- Shields the cables on the side of a robot's turret from knocks and from people who lean on them.
- Origin: the axis of a spacer post with an M6 screw; x forward, z up.
- Two cable clamps end level with the post. Their M6 screws are at x = −212 and −174, z = 188 and 298 mm.
- The cable to cover comes in at x = −93, z = 66, bends back and up, and rises through both clamps at x = −193 mm. A second one leaves forward at x = 42, z = 86 mm.
- Both run behind the plane in which clamps and post end.
- Load: 500 N of leaning between post and lower clamp.
- Indoors, wiped down. 800 a year.

All supports end in one plane, so a flat plate does the job and needs no bending. It is laser cut from S235, its edges are broken for hands and cables, and it is powder coated.

The outline follows the cables. A lower limb, 130 mm high, covers where they come in and part. An upper limb, 77 mm wide, covers the climb through the clamps. The area between them holds no cable and is left out.

Five holes of 6.6 mm use the screws that are there anyway: four in the clamps and one in the post.

Post and lower clamp are about 256 mm apart. With 500 N in the middle of that span, a strip 77 mm wide and 4 mm thick sees 156 MPa. At 3 mm it would see 277 MPa and stay bent.

The part in FreeCAD (millimetres):

```python
"""Post guard.

x runs forward and y upward (the brief's z). The spacer post's axis lies at x = 108, y = 382.
z = 0 is the outer face; the face at z = 4 lies on the post and the clamps.
"""

import math

import FreeCAD as App
import Part
from FreeCAD import Vector

UP = Vector(0, 0, 1)
CLEARANCE = {4: 4.5, 5: 5.5, 6: 6.6, 8: 9, 10: 11, 12: 13.5, 16: 17.5, 20: 22}


def grid(xs, ys, zs):
    return [Vector(x, y, z) for x in xs for y in ys for z in zs]


THICK = 4
FRAME_Y = (242, 282)
POST_CLAMPS, GUARD_POST_AT = grid((-85,), (286,), (570, 680)), Vector(108, FRAME_Y[1], 382)
CLAMP_SCREWS = 38


def polygon(corners):
    """A face through (x, y) corners; the third figure rounds that corner."""
    points = [Vector(x, y, 0) for x, y, radius in corners]
    arcs = []
    for i, (x, y, radius) in enumerate(corners):
        p = points[i]
        back = (points[i - 1] - p).normalize()
        ahead = (points[(i + 1) % len(points)] - p).normalize()
        half = back.getAngle(ahead) / 2
        setback = radius / math.tan(half)
        middle = p + (back + ahead).normalize() * (radius / math.sin(half) - radius)
        arcs.append((p + back * setback, middle, p + ahead * setback))
    edges = []
    for i, (start, middle, end) in enumerate(arcs):
        edges.append(Part.LineSegment(arcs[i - 1][2], start).toShape())
        edges.append(Part.Arc(start, middle, end).toShape())
    return Part.Face(Part.Wire(edges))


CLAMP_PAIR = (-CLAMP_SCREWS / 2, CLAMP_SCREWS / 2)
corners = [(-122, 704, 6), (-122, 420, 20), (-75, 365, 20), (130, 365, 10), (130, 495, 10), (-25, 495, 20), (-45, 560, 20), (-45, 704, 6)]
# holes: (x, y, diameter)
holes = [(p.x + x, p.z, CLEARANCE[6]) for p in POST_CLAMPS for x in CLAMP_PAIR] + [(GUARD_POST_AT.x, GUARD_POST_AT.z, CLEARANCE[6])]

piece = polygon(corners).extrude(UP * THICK)
for x, y, d in holes:
    piece = piece.cut(Part.makeCylinder(d / 2, THICK, Vector(x, y, 0)))

result = piece
Part.show(result)
```
